- Holds the front caster wheel of a 5 kg floor robot and swivels endlessly. Origin: floor under the swivel axis; y is the trailing direction.
- Wheel: Ø26 × 20 mm, centre at y 9, z 13, on a steel axle Ø3 × 30 mm with knurled ends.
- Swivel: a steel pin Ø4 mm comes down from the chassis to z 28.5. It turns in the chassis and must be fixed in the fork. The chassis boss bears down at z 37.3.
- Room: a round well at least Ø51.6 mm, roof at z 38.5.
- Load: 3 N in normal running; 25 N, half the robot's weight, when it drops off a sill.
- Hair, grit and damp floors.
- 200,000 a year.

The 25 N load acts 9 mm behind the pin, a moment of 225 N mm. The pin sits 8.8 mm deep in the fork, 8 mm without its chamfer, so its edge pressure is about 6 × 225/(4 × 8²) = 5.3 MPa, low for acetal (POM). The fork is moulded of that material, in a two-plate tool. PA6 is tough, but it does not hold the pin safely on damp floors: it grows by about 0.25% for each 1% of water, so soaked with 9% it widens the 3.95 mm bore by 0.09 mm, more than the 0.05 mm of grip, and the fork can drop off when the robot is lifted. Acetal takes up under 1% of water and widens the bore by only about 0.01 mm, which leaves about 0.04 mm of grip.

- The body is a round cup, 48 mm across with 2 mm walls, so it shows the same small gap to the well at every angle and gives hair little to catch. A recess 0.7 mm deep round the wheel's mouth leaves 1.3 mm of floor beside the pocket.
- The wheel pocket is 21.5 mm wide at its mouth and has its roof at z 27.5, 1.5 mm above the wheel.
- The axle is pressed up into slots that are open below and narrow to 2.95 mm. The floor load pushes it toward the closed end. The slots' outer ends are blind and keep it from wandering.
- The 3.95 mm bore grips the swivel pin, in the damp too; an 8.6 mm boss round it bears on the chassis.
- The underside slopes up toward the front, where it meets thresholds.

CAD program (CadQuery, mm):

```python
"""Caster fork, of acetal (POM): PA6 would swell in the damp and let go of the swivel pin."""

from math import asin, cos, radians, sin, tan
import cadquery as cq

DRAFT = 0.6
GRIP = 0.05
PIN_D = 4
FORK_R = 24
TRAIL = 9
CASTER_D = 26
FORK_TOP = 37.3
FORK_RECESS = (17.6, 16.6, 0.7)


def rect(x0, x1, y0, y1, r, start, end):
    """A block with rounded corners, narrowing by the draft on the way up."""
    outline = cq.Sketch().rect(x1 - x0, y1 - y0).vertices().fillet(r)
    return (
        cq.Workplane("XY", origin=((x0 + x1) / 2, (y0 + y1) / 2, start))
        .placeSketch(outline)
        .extrude(end - start, taper=DRAFT)
    )


def lean(depth):
    """How far a drafted face moves over that depth."""
    return abs(depth) * tan(radians(DRAFT))


def axle_slot(y, z, d, half):
    """A slot, open below, into which a steel axle is pressed."""
    top, foot = d / 2 - GRIP / 2, d / 2 + 0.1
    a = asin((foot - top) / 12)
    return (
        cq.Workplane("YZ")
        .moveTo(y - foot * cos(a), z - 12 + foot * sin(a))
        .lineTo(y - top * cos(a), z + top * sin(a))
        .threePointArc((y, z + top), (y + top * cos(a), z + top * sin(a)))
        .lineTo(y + foot * cos(a), z - 12 + foot * sin(a))
        .close()
        .extrude(half, both=True)
    )


def below(level):
    """All that lies under the sloping underside, at that level over the axle."""
    slope = cq.Plane(origin=(0, TRAIL, level), xDir=(1, 0, 0), normal=(0, 0.16, 1))
    return cq.Workplane(slope).rect(120, 120).extrude(-60)


def fork_body(inset):
    return (
        cq.Workplane("XY", origin=(0, 0, FORK_TOP - 2))
        .circle(FORK_R - inset)
        .extrude(-(FORK_TOP - 4), taper=DRAFT)
        .cut(below(8.6 + inset))
        .faces("<Z")
        .edges()
        .fillet(7 - inset)
    )


roof = CASTER_D + 1.5

# the hollow of the fork, less the wheel housing and the axle bosses
housing = rect(-12.9, 12.9, TRAIL - 16.4, 30, 6, 2, roof + 2)
bosses = (
    cq.Workplane("XY", origin=(0, TRAIL, 2))
    .rect(35, 7)
    .extrude(CASTER_D / 2 + 1.5, taper=DRAFT)
)
hollow = fork_body(2).cut(housing).cut(bosses)

post = (
    cq.Workplane("XY", origin=(0, 0, roof + 2))
    .circle(8.6 / 2 + lean(FORK_TOP - roof - 2))
    .extrude(FORK_TOP - roof - 2, taper=DRAFT)
)
wheel_well = rect(-10.8, 10.8, TRAIL - 14.3, 40, 4, 2, roof)
crescent = (
    cq.Workplane("XY", origin=(0, TRAIL, 2))
    .ellipse(*FORK_RECESS[:2])
    .extrude(12)
    .intersect(below(8.6 + FORK_RECESS[2]))
)
pin_hole = (
    cq.Workplane("XY", origin=(0, 0, roof))
    .circle((PIN_D - GRIP) / 2)
    .extrude(FORK_TOP - roof)
)

result = (
    fork_body(0)
    .cut(hollow)
    .union(post)
    .cut(wheel_well)
    .cut(axle_slot(TRAIL, CASTER_D / 2, 3, 15.2))
    .cut(crescent)
    .cut(pin_hole)
)
```
